One finger of a microgripper has an open force sensor on top, with bare gauges and hair-thin wires. It needs a light lid, 150 a year, for a clean room; the lid must not touch the sensor at its working loads.

Coordinates: u outwards from the finger's inner face, y with the tips at minus, z from the mounting face. The finger's top is at z 12.4, with M1.6 threads at (1.5, 7) and (9, −4) and a 1.5 mm pin at (6.8, −12.5) standing up to z 13.9. The sensor beam lies at u 0 to 3.6 from y 5.6 forwards, and from u 0.7 ahead of y −8.4; it moves outwards by up to 0.25 mm, and up or down by up to 0.15 mm. Beside it a fixed arm reaches u 9.8, then slants from y −9.6 to (5.4, −18.8). Behind y −8.5 the finger is 10.5 mm wide, and a round of 0.65 mm fills the corner between this step and the arm. The jaw starts at y −21.2. The lid must also hold an M1.6 stop screw at (2.15, −16.1), its tip at z 11.8, which takes outward knocks beyond 15 N. The tip stands in a round recess in the beam, 2.1 mm in diameter and down to z 11.5. Nothing may rise above z 16.

The lid carries little load and rides on a gripper where grams count, so it is milled from 6061 in two set-ups.

Where it sits on the finger it is 1.6 mm thick, which sinks the countersunk screw heads flush at z 14. Over the beam it is hollowed to a roof of 0.6 mm, leaving 1 mm for gauges and wires. Only a boss, 3.1 mm long, comes down to 0.3 mm above the beam, to give the stop screw 1.3 mm of metal for its thread. The stop screw is locked there and comes off with the lid.

The pin takes the stop's sideways push together with the two screws, and places the lid closely enough that the gap round the stop screw stays open.

Ahead of y −8.8, skirts 0.5 mm thick hang down to z 7.8 and shield both flanks. They clear the beam by 0.2 mm and the arm by 0.1 mm, or 0.08 mm at the round where the arm begins, so a hard inward knock meets the inner skirt before the stop screw. The nose tapers to 5 mm and ends 0.2 mm short of the jaw.

CAD program (CadQuery, mm):

```python
"""Fixed cover."""

import math
import cadquery as cq

M16 = (1.6, 0.35, 1.7)
head_land = 0.05  # rim of a countersunk head
flush_head = 2.4
mouth = 0.1  # lead-in of tapped holes
pocket_r = 1.25
stage_width = 17
glue_gap = 0.05
height = 14
finger_width = 10.5
body_top = 12.4
rear_y = stage_width / 2
root_y = 5.6
frame_u = 5
beam = 3.6
neck_u = 0.7
overload_at = ((neck_u + beam) / 2, -16.1)
taper_y = -9.5
nose_y = -21
nose_width = 5
roof = 0.6
skirt = 0.5
skirt_y = -8.8
skirt_bottom = 7.8
skirt_chamfer = 0.3
boss = (3.1, 0.3)  # length of the overload screw's boss and its gap over the beam
rear_screw = (1.5, 7)
front_screw_u = 9
fixed_screw_y = -4
pin_at = (6.8, -12.5)
pin = (1.5, 4)  # diameter and length
pin_hole = pin[0] + glue_gap
taper = math.atan2(finger_width - nose_width, taper_y - nose_y)
jaw_thickness = height - body_top
SIDES = (1, -1)


def prism(points, z0, z1):
    """A polygon extruded between two heights."""
    return cq.Workplane("XY", origin=(0, 0, z0)).polyline(points).close().extrude(z1 - z0)


def round_corners(body, *points):
    """Round the upright edges at the given points."""
    uprights = body.edges("|Z")
    edges = [uprights.edges(cq.selectors.NearestToPointSelector((*p, 0))).val() for p in points]
    return body.newObject(edges).fillet(pocket_r)


def taper_u(y, inset=0):
    """The nose's slanted face at y, or a face that lies inset behind it."""
    return finger_width + (y - taper_y) * math.tan(taper) - inset / math.cos(taper)


def cover_screws(front_y):
    return [rear_screw, (front_screw_u, front_y)]


front_y = fixed_screw_y

inner_knee = taper_y + skirt * math.tan(taper / 2)
mouth_u = taper_u(nose_y, skirt)
relief_knee = nose_y + (frame_u - mouth_u) / math.tan(taper)
inner_skirt = [(0, skirt_y), (skirt, skirt_y), (skirt, nose_y), (mouth_u, nose_y)]

outline = [(0, rear_y), (0, nose_y), (nose_width, nose_y), (finger_width, taper_y), (finger_width, rear_y)]
lid = prism(outline, skirt_bottom, height).faces("<Z").edges("not |X").chamfer(skirt_chamfer)

inside = [(0, rear_y), *inner_skirt, (finger_width - skirt, inner_knee), (finger_width - skirt, skirt_y),
          (finger_width, skirt_y), (finger_width, rear_y)]
lid = lid.cut(prism(inside, 0, body_top))

relief = [(0, root_y), *inner_skirt, (frame_u, relief_knee), (frame_u, root_y)]
lid = lid.cut(round_corners(prism(relief, 0, body_top + boss[1]), (frame_u, root_y)))

boss_y = [overload_at[1] + s * boss[0] / 2 for s in SIDES]
boss_band = (
    cq.Workplane("XY")
    .center(finger_width / 2, overload_at[1])
    .rect(finger_width, boss[0])
    .extrude(height)
)
pockets = round_corners(
    prism(relief, 0, height - roof).cut(boss_band),
    (frame_u, root_y),
    *[(u, y) for u in (skirt, frame_u) for y in boss_y],
)
lid = lid.cut(pockets)

result = (
    lid.copyWorkplane(cq.Workplane("XY", origin=(0, 0, height)))
    .pushPoints(cover_screws(front_y))
    .cskHole(M16[2], flush_head + 2 * head_land, 90, jaw_thickness)
    .pushPoints([pin_at])
    .hole(pin_hole, jaw_thickness)
    .pushPoints([overload_at])
    .cskHole(M16[0], M16[0] + 2 * mouth, 90, jaw_thickness)
)
```
